Three wrist motors of a welding robot hang on this part, which also closes the oil-filled gear room behind the elbow. Datum: the forearm's axis, Y sideways, Z up.

- Motors: centres at (−52.5, 0), (26.25, 45.5) and (26.25, −45.5); each has a 60 mm pilot, four M5 screws on a 75 mm circle gripping 7 mm, 16 mm long; 2.8 kg, 165 mm long.
- Their pinions, up to 54 mm across, are already on the shafts when the motors go in.
- Gears: centre distance 52.5 mm; they bear 0.25 mm of radial error in all. Tooth force up to 100 N.
- Housing: flat rear face, Y −91 to 66, Z ±86, narrowing to ±39 at Y −91. M6 threads at (−60, ±45), (−22, ±66), (55, 0); 6 mm dowels at (−40, ±54).
- The forearm swings it, so weight counts.
- 300 a year.

Centre distance is what matters here, so the three motor pilots and both dowel holes are cut in one set-up. The blank is laser-cut from 12.7 mm 6061, which is light and stiff enough: a motor's overhang is only 2.8 × 9.81 × 0.083 = 2.3 N m.

The 60 mm bores go right through and pass the largest pinion with 3 mm all round, so each motor comes out with its gear on. The M5 screws reach 9 mm into the plate, 1.8 diameters.

The outline follows the housing's face with 20 mm corners. At least 8 mm of metal stays between a bore and the edge. Two reamed 6 mm holes fit the housing's dowels and put all three motors back on their centres after service; five M6 screws only clamp. The flat face is sealed with liquid sealant, and each pilot with an O-ring. The M5 threads go right through the plate, and the four nearest the forearm's axis open into the gear room, so all twelve motor screws go in with thread sealant; dry, they would let oil out under the motors' flanges.

The part in CadQuery (millimetres):

```python
"""Motor plate."""

import math
import cadquery as cq

CLEAR = {5: 5.5, 6: 6.6, 8: 9}  # ISO 273


def polar(radius, angle):
    return radius * math.cos(math.radians(angle)), radius * math.sin(math.radians(angle))


def ring(circle, count, start=0):
    return [polar(circle / 2, start + 360 * k / count) for k in range(count)]


# 70 mm servomotor
PILOT, CIRCLE, SCREW = 60, 75, 5
ARM_REAR = -85
MOTOR_PLATE_T = 12.7
WRIST_MODULE = 1.5
SPUR_ANGLES = {"A4": 180, "A5": -60, "A6": 60}
SPUR_CENTRES = WRIST_MODULE * (27 + 43) / 2
PLATE_SCREWS = [(-60, -45), (-60, 45), (-22, -66), (-22, 66), (55, 0)]
PLATE_SCREW = 6
PLATE_PINS = [(-40, -54), (-40, 54)]
LEAD = 0.5

outside = cq.Plane(origin=(ARM_REAR - MOTOR_PLATE_T, 0, 0), xDir=(0, 1, 0), normal=(-1, 0, 0))
near, near_z, crown, crown_z, far, far_z = -91, 39, -12, 86, 66, 86
half = [(far, far_z), (crown, crown_z), (near, near_z)]
motors = [polar(SPUR_CENTRES, angle) for angle in SPUR_ANGLES.values()]
motor_screws = [(x + dx, y + dy) for x, y in motors for dx, dy in ring(CIRCLE, 4, 45)]

cover = (
    cq.Workplane(outside)
    .polyline(half + [(y, -z) for y, z in half[::-1]])
    .close()
    .extrude(-MOTOR_PLATE_T)
    .edges("|X")
    .fillet(20)
)
# motor pilots, with a lead-in
cover = cover.pushPoints(motors).cskHole(PILOT, PILOT + 2 * LEAD, 90)
cover = cover.pushPoints(motor_screws).hole(SCREW)
cover = cover.pushPoints(PLATE_SCREWS).hole(CLEAR[PLATE_SCREW])
cover = cover.pushPoints(PLATE_PINS).hole(6.03)

result = cover
```
